On top of a pod's mast a lidar stands above a glowing ring, and this part joins the two. Heights are from the ring's top face.

The ring is 104 mm across outside and 86 mm inside, and should be centred by your part. The lidar is 100 mm across, weighs 0.93 kg and has four M4 threads, 10 mm deep, on a 70 mm circle in its base. Four M4 x 65 screws come up through the ring from heads seated at −27 mm. They clamp the whole stack and need at least 6 mm of thread in the lidar.

The mast's mouth, 42 mm across outside, stands up to +10 mm, and the rubber grommet in it to +11.5 mm. A 7 mm lead comes out near the middle of the lidar's base and runs straight down into it. Two 2 mm wires from the ring's light come up beside the mouth and must turn in over its edge. The part is in plain sight, indoors. 60 a year.

Everything here is round and on one axis, so I turn it from thick 6061 tube and polish it, as it is in view.

The screws set the height. They reach 38 mm above the ring, and a body 31 mm high leaves 7 mm of thread in the lidar. The outside is 98 mm across, 1 mm inside the lidar's edge all round.

The top is a 6 mm flange with four 4.5 mm holes on the 70 mm circle and a 52 mm opening for the lead. Below it the part is bored out to 78 mm. That leaves 13.5 mm between the grommet in the mast's mouth and the flange, where the light's two wires can turn in. The lidar's lead drops straight through the opening.

At the bottom a spigot, 85.6 mm across and 3 mm deep, drops into the ring's 86 mm bore and centres it. The shoulder above the spigot rests on the ring's top face, so the screws clamp the stack through a full circle.

CAD program (FreeCAD, mm):

```python
"""Lidar adapter. z is the height above the floor, and the ring's top face lies at ADAPTER_Z; the part's axis is x = y = 0."""

import FreeCAD as App
import Part
from FreeCAD import Vector

RING_Z = 1868
ADAPTER_Z = 1890
LIDAR_Z = 1921
LIDAR_D = 100
LIDAR_PCD = 70
LIDAR_SCREWS = [App.Placement(Vector(0, 0, RING_Z - 5), App.Rotation(Vector(0, 0, 1), a))
                * App.Placement(Vector(LIDAR_PCD / 2, 0, 0), App.Rotation(Vector(1, 0, 0), 180))
                for a in range(45, 360, 90)]


def bore(shape, places, d, depth, start=-0.5):
    """A round hole under each place, from start down to depth."""
    hole = Part.makeCylinder(d / 2, depth - start, Vector(0, 0, -depth))
    return shape.cut([hole.transformed(p.toMatrix()) for p in places])


def turned(profile):
    """Revolves a sketch in (radius, z) about z."""
    points = [Vector(r, 0, z) for r, z in profile]
    face = Part.Face(Part.makePolygon(points + points[:1]))
    return face.revolve(Vector(0, 0, 0), Vector(0, 0, 1), 360)


def adapter_profile():
    r = LIDAR_D / 2 - 1
    return [(26, LIDAR_Z - 6), (39, LIDAR_Z - 6), (39, ADAPTER_Z - 3), (42.3, ADAPTER_Z - 3), (42.8, ADAPTER_Z - 2.5), (42.8, ADAPTER_Z),
            (r, ADAPTER_Z), (r, LIDAR_Z - 0.5),
            (r - 0.5, LIDAR_Z), (26, LIDAR_Z)]


p = turned(adapter_profile())
p = bore(p, LIDAR_SCREWS, 4.5, 70)

result = p
Part.show(result)
```
